- Outward half of the cover round a prosthetic thumb's drive; it meets the other half on the middle plane.
- Datum: thumb frame; x along the thumb, y outward from the middle plane, z toward the fingers. The tip axle is at x 71.5, z 0.
- Metal frame: side faces at y 8.05. It has an M2 thread at x 16.5, z 1.5 and a hole, 1.6 mm across, through a wall 1.4 mm thick, at x 56, z 1.5.
- The frame's ear round the tip axle has a radius of 4 mm. The axle head is 4.8 mm across.
- The thumb tip turns on that axle, about 11 degrees toward the fingers as the thumb closes. Beyond y 6.5 its flank is recessed round the axle to a radius of 5.1 mm.
- A moving link, 8 mm wide and centred on the middle plane, runs along the finger side.
- A rubber cuff is stretched over the root near x 25 and must not slide down toward the palm.
- Knocks, 1 m drops, gripping, sweat.
- 500 a year.

The frame carries the thumb's loads, so the shell only has to take knocks and feel like a thumb. PC-ABS is tough and moulds with a good surface. The wall is 1.2 mm, and the section is drafted toward the split so that the half draws straight out.

One countersunk M2 screw holds it, through a 6 mm boss that lands on the frame's side face. A 1.5 mm peg in the frame's hole keeps it from turning about that screw.

A window on the finger side gives the link 0.3 mm at its flank. Round the tip joint the shell is hollowed to y 8.1 to seat over the ear, and a 5.2 mm opening lets the axle be reached with the shell on.

A bead 0.7 mm high from x 25 to 26.5 stops the cuff from sliding. Five grip flutes, 0.3 mm deep, cross the back.

The part in FreeCAD (millimetres):

```python
"""Thumb outer shell."""

import math
import FreeCAD as App
import Part
from FreeCAD import Vector

THUMB_JOINT = (71.5, 0)
THUMB_LINK_HALF = 4
THUMB_NUT_PIN = (-2.1, 1.5)
THUMB_HALF = 8.05
THUMB_IN = 6.65
THUMB_SHELL_WALL = 1.2
SHELL_SCREW_X, SHELL_PEG_X, CUFF_BEAD = 16.5, 56, (25, 26.5, 0.7)  # the rubber cuff is stretched over the bead, which keeps it from sliding down
THUMB_FLUTES = [32 + 4.5 * k for k in range(5)]
THUMB_ROWS = [(12.5, -8.4, 11.5, 10.3), (28, -9.5, 12.4, 10.3), (42, -9.8, 12.3, 10.4), (54, -8.4, 11.8, 10), (66, -8, 10.4, 9.7), (77, -6.6, 8, 9.6)]  # x, z0, z1, half width
ALONG_Y = Vector(0, 1, 0)


def belt(*circles):
    """The face inside a belt laid anticlockwise round circles (x, z, radius). A negative radius is a hollow, 0 a corner."""
    normals = [math.atan2(b[1] - a[1], b[0] - a[0]) - math.acos((a[2] - b[2]) / math.dist(a[:2], b[:2])) for a, b in zip(circles, circles[1:] + circles[:1])]
    on = lambda c, angle: Vector(c[0] + c[2] * math.cos(angle), 0, c[1] + c[2] * math.sin(angle))
    edges = []
    for k, circle in enumerate(circles):
        start, end = normals[k - 1], normals[k]
        if circle[2]:
            sweep_angle = (end - start) % math.tau if circle[2] > 0 else -((start - end) % math.tau)
            edges.append(Part.Arc(on(circle, start), on(circle, start + sweep_angle / 2), on(circle, end)).toShape())
        edges.append(Part.LineSegment(on(circle, end), on(circles[(k + 1) % len(circles)], end)).toShape())
    return Part.Face(Part.Wire(edges))


def prism(face, low, high):
    """A face in the xz plane, extruded along y from low to high."""
    return face.translated(ALONG_Y * low).extrude(ALONG_Y * (high - low))


def rod(centre, d, low, high):
    """A cylinder along y through centre (x, z)."""
    return Part.makeCylinder(d / 2, high - low, Vector(centre[0], low, centre[1]), ALONG_Y)


def countersunk_hole(at, depth):
    """The moulded hole for an ISO 10642 M2 screw that points along -y, with its head flush at the point at."""
    profile = [(0, 2), (2.4, 2), (2.3, 0.05), (1.22, -1.03), (1.1, -depth), (0, -depth), (0, 2)]
    face = Part.Face(Part.makePolygon([at + Vector(r, h, 0) for r, h in profile]))
    return face.revolve(at, ALONG_Y, 360)


def blend(rows, x):
    """The row at x, on curves that pass through the rows and never overshoot them."""
    k = min(max(sum(r[0] <= x for r in rows) - 1, 0), len(rows) - 2)
    rates = [[(v - u) / (b[0] - a[0]) for u, v in zip(a, b)] for a, b in zip(rows, rows[1:])]
    slopes = [rates[0], *([2 * p * q / (p + q) if p * q > 0 else 0 for p, q in zip(a, b)] for a, b in zip(rates, rates[1:])), rates[-1]]
    h = rows[k + 1][0] - rows[k][0]
    t = (x - rows[k][0]) / h
    return [(1 + 2 * t) * (1 - t) ** 2 * a + t * (1 - t) ** 2 * h * p + t * t * (3 - 2 * t) * b + t * t * (t - 1) * h * q for a, b, p, q in zip(rows[k], rows[k + 1], slopes[k], slopes[k + 1])]


def spline(points, first, last):
    """A smooth cubic through points, one unit of parameter apart, with the derivatives first and last at its ends."""
    n = len(points) - 1
    factors, slopes = [0], [first]
    for k in range(1, n):
        factor = 1 / (4 - factors[-1])
        slopes.append(((points[k + 1] - points[k - 1]) * 3 - slopes[-1]) * factor)
        factors.append(factor)
    slopes.append(last)
    for k in range(n - 1, 0, -1):
        slopes[k] = slopes[k] - slopes[k + 1] * factors[k]

    poles = [points[0], points[0] + first * (1 / 3)]
    for k in range(1, n):
        poles.append(points[k] * 2 - points[k + 1] + (slopes[k] * 2 + slopes[k + 1]) * (1 / 3))
    poles += [points[n] - last * (1 / 3), points[n]]
    curve = Part.BSplineCurve()
    curve.buildFromPolesMultsKnots(poles, [4] + [1] * (n - 1) + [4], [float(k) for k in range(n + 1)], False, 3)
    return curve.toShape()


def arch(x, u0, u1, height, fullness, inset=0, steps=10):
    """Half a section at x, from z = u1 over to z = u0, with draft at both feet."""
    middle, half, fine = (u0 + u1) / 2, (u1 - u0) / 2, []
    for k in range(401):
        c, s = math.cos(k * math.pi / 400), abs(math.sin(k * math.pi / 400))
        reach = (abs(c) ** fullness + s ** fullness) ** (-1 / fullness)
        h = height * s * reach
        fine.append((middle + (half - 0.03 * h) * c * reach, h))
    run = [0]
    for a, b in zip(fine, fine[1:]):
        run.append(run[-1] + math.dist(a, b))
    points = [Vector(x, 0, u1 - inset)]
    for k in range(1, steps):
        i = sum(r <= run[-1] * k / steps for r in run) - 1
        (a, b), (c, d), step = fine[i], fine[i + 1], run[i + 1] - run[i]
        t = (run[-1] * k / steps - run[i]) / step
        points.append(Vector(x, b + (d - b) * t + inset * (c - a) / step, a + (c - a) * t - inset * (d - b) / step))
    points.append(Vector(x, 0, u0 + inset))
    feet = [Vector(0, up, -0.04).normalize() * (run[-1] / steps) for up in (1, -1)]
    return spline(points, *feet)


def limb(rows, fullness=2.5, inset=0, past=0):
    """A smooth body along x through rows (x, z0, z1, half width), on the +y side of y = 0."""
    first, last = rows[0][0] - past, rows[-1][0] + past
    count = round((last - first) / 4)
    wires = []
    for k in range(count + 1):
        x = first + (last - first) * k / count
        _, z0, z1, half = blend(rows, min(max(x, rows[0][0]), rows[-1][0]))
        edge = arch(x, z0, z1, half, fullness, inset)
        base = Part.LineSegment(Vector(x, 0, z0 + inset), Vector(x, 0, z1 - inset)).toShape()
        wires.append(Part.Wire([edge, base]))
    return Part.makeLoft(wires, True, False, False, 8)


def thumb_skin(inset=0):
    return limb(THUMB_ROWS, 2.7, inset, past=1 if inset else 0)


def shell_rooms():
    """The window for the link, and the seat of the frame's ear."""
    return [
        Part.makeBox(70, THUMB_LINK_HALF + 0.3, 10, Vector(10, 0, 6)),
        prism(belt((60, THUMB_NUT_PIN[1], 3.2), (*THUMB_JOINT, 4.4)), 0, THUMB_HALF + 0.05),
    ]


def shell_end():
    """What is cut away round the tip joint: all beyond a rounded ear, with a scallop on the finger side, and the hole for the axle's head."""
    x, z = THUMB_JOINT
    return [
        prism(belt((x - 8, 20, 0), (x - 1.5, 9.4, 4.6), (x, z, -4.7), (x - 2.5, -10, 0), (90, -10, 0), (90, 20, 0)), -12, 12),
        rod(THUMB_JOINT, 5.2, -12, 12),
    ]


z, inside = THUMB_NUT_PIN[1], THUMB_HALF + 1.2
shell = thumb_skin()

# grip flutes on the back
flute_floor = thumb_skin(0.3)
shell = shell.cut([prism(belt((x, -12, 0.9), (x + 2, -1.5, 0.9)), 3, 12).cut(flute_floor) for x in THUMB_FLUTES])

bead = Part.makeBox(CUFF_BEAD[1] - CUFF_BEAD[0], 15, 40, Vector(CUFF_BEAD[0], 0, -20))
shell = shell.fuse(thumb_skin(-CUFF_BEAD[2]).common(bead))
shell = shell.fuse(prism(belt((62, z, 4.4), (*THUMB_JOINT, 5.6)), 3, inside))
shell = shell.cut(thumb_skin(THUMB_SHELL_WALL))
shell = shell.fuse(prism(belt((63, z, 4), (*THUMB_JOINT, 5.2)), THUMB_HALF, inside - 0.2))
shell = shell.cut(shell_rooms() + shell_end())
shell = shell.fuse(rod((SHELL_SCREW_X, z), 6, THUMB_HALF, inside + 0.3))
shell = shell.fuse(rod((SHELL_PEG_X, z), 1.5, THUMB_IN + 0.2, inside))
shell = shell.cut(countersunk_hole(Vector(SHELL_SCREW_X, THUMB_ROWS[0][3] - 0.2, z), 3))

result = shell.removeSplitter()
Part.show(result)
```
